Two battery packs lie one behind the other in the keel of our rescue float. Design what they slide on.

Measure x forward from the hatch's centre, z from the tray's underside.

- Packs: 138 long, 72 wide, 78 high, 1.55 kg each, centred at x = 226 and 368. They come down through a 164 mm hatch centred on x = 0 and are pushed forward by hand.
- Two cross walls, 4 mm thick, at x = 220 and 355, have windows 76.4 mm wide with their sill at z = 0. They carry your part, which is glued into both. Foam lips begin at z = 14 above each side.
- The keel's bow skin is at x = 439 at z = 0, and slopes forward going up.
- A removable stop behind the packs is held by an M4 thumb screw from above, at x = 60.

In a hard landing or surf the packs press forward with 150 N. Some salt water may get in. Mass matters. One a craft, 100 a year.

The packs need a smooth floor, side guidance and a firm front end. Folded sheet gives all three in one piece, so I laser-cut 1 mm 5052-H32, which bends without cracking, and fold up two sides and the fore end.

The tray is 394 mm long and runs from x = 44 to 438. The aft end stays open and reaches under the hatch, so a pack is lowered with its nose on the tray and pushed home. Outside width is 76 mm, to fit the windows, which leaves 74 mm inside for a 72 mm pack. The folds are 12 mm high, below the foam lips.

The end fold is 64 mm wide. With 150 N about 7 mm above the bend it sees roughly 100 MPa, about half the alloy's yield.

Five 52 mm holes at 62 mm pitch take out a third of the floor. A 5.4 mm hole at x = 60 holds a clinch nut, since 1 mm is too thin to tap.

The part in build123d (millimetres):

```python
"""Battery tray. The packs are set on its open end under the hatch and pushed forward to its upturned end.

The solid's x = 0 is the tray's middle, 241 forward of the hatch's centre. PACK_X, STOP_X and TRAY_X are from the hatch's centre.
"""

from build123d import *

SIDES = (1, -1)  # port, starboard
PACK = (138, 72, 78)
PACK_X = (226, 368)
TRAY_L = 394
TRAY_W = 76
TRAY_T = 1
TRAY_SIDE = 12
TRAY_NOTCH = 6
TRAY_HOLE = 52
TRAY_HOLE_PITCH = 62
TRAY_X = PACK_X[1] + PACK[0] / 2 + TRAY_T - TRAY_L / 2
STOP_X = 60
CLINCH_D = 5.4


def disc(r, x=0, y=0):
    with BuildSketch(mode=Mode.PRIVATE) as outline:
        with Locations((x, y)):
            Circle(r)
    return outline.sketch


def bent_edge(middle, t, inner_r=None):
    """The edge of a sheet of thickness t, bent along a middle line; the inner radius is t unless given."""
    points, inner_r = [Vector(*p) for p in middle], inner_r or t
    ways = [(b - a).normalized() for a, b in zip(points, points[1:])]
    rows = {side: [] for side in SIDES}
    for point, a, b in zip(points, ways[:1] + ways, ways + ways[-1:]):
        out = Vector(0, 0, 1).cross(a + b) * (t / 2 / (1 + a.dot(b)))
        for side in SIDES:
            turn = side * a.cross(b).Z
            rows[side].append((point + out * side, 0 if abs(turn) < 1e-6 else inner_r if turn > 0 else inner_r + t))
    outline = rows[-1] + rows[1][::-1]
    with BuildSketch(mode=Mode.PRIVATE) as edge:
        Polygon(*[p for p, _ in outline], align=None)
        for point, radius in outline:
            if radius:
                fillet(edge.vertices().sort_by_distance(point)[0], radius)
    return edge.sketch


def tray_holes():
    return [disc(TRAY_HOLE / 2, (k - 1.75) * TRAY_HOLE_PITCH) for k in range(5)] + [disc(CLINCH_D / 2, STOP_X - TRAY_X)]


half_l, half_w, z = (TRAY_L - TRAY_T) / 2, (TRAY_W - TRAY_T) / 2, TRAY_T / 2
with BuildPart() as tray:
    extrude(Plane.YZ.offset(-TRAY_L / 2) * bent_edge([(-half_w, TRAY_SIDE), (-half_w, z), (half_w, z), (half_w, TRAY_SIDE)], TRAY_T), TRAY_L - TRAY_NOTCH, dir=(1, 0, 0))
    extrude(Plane.XZ * bent_edge([(0, z), (half_l, z), (half_l, TRAY_SIDE)], TRAY_T), TRAY_W / 2 - TRAY_NOTCH, both=True)
    with BuildSketch():
        add(tray_holes())
    extrude(amount=TRAY_T, mode=Mode.SUBTRACT)

result = tray.part
```
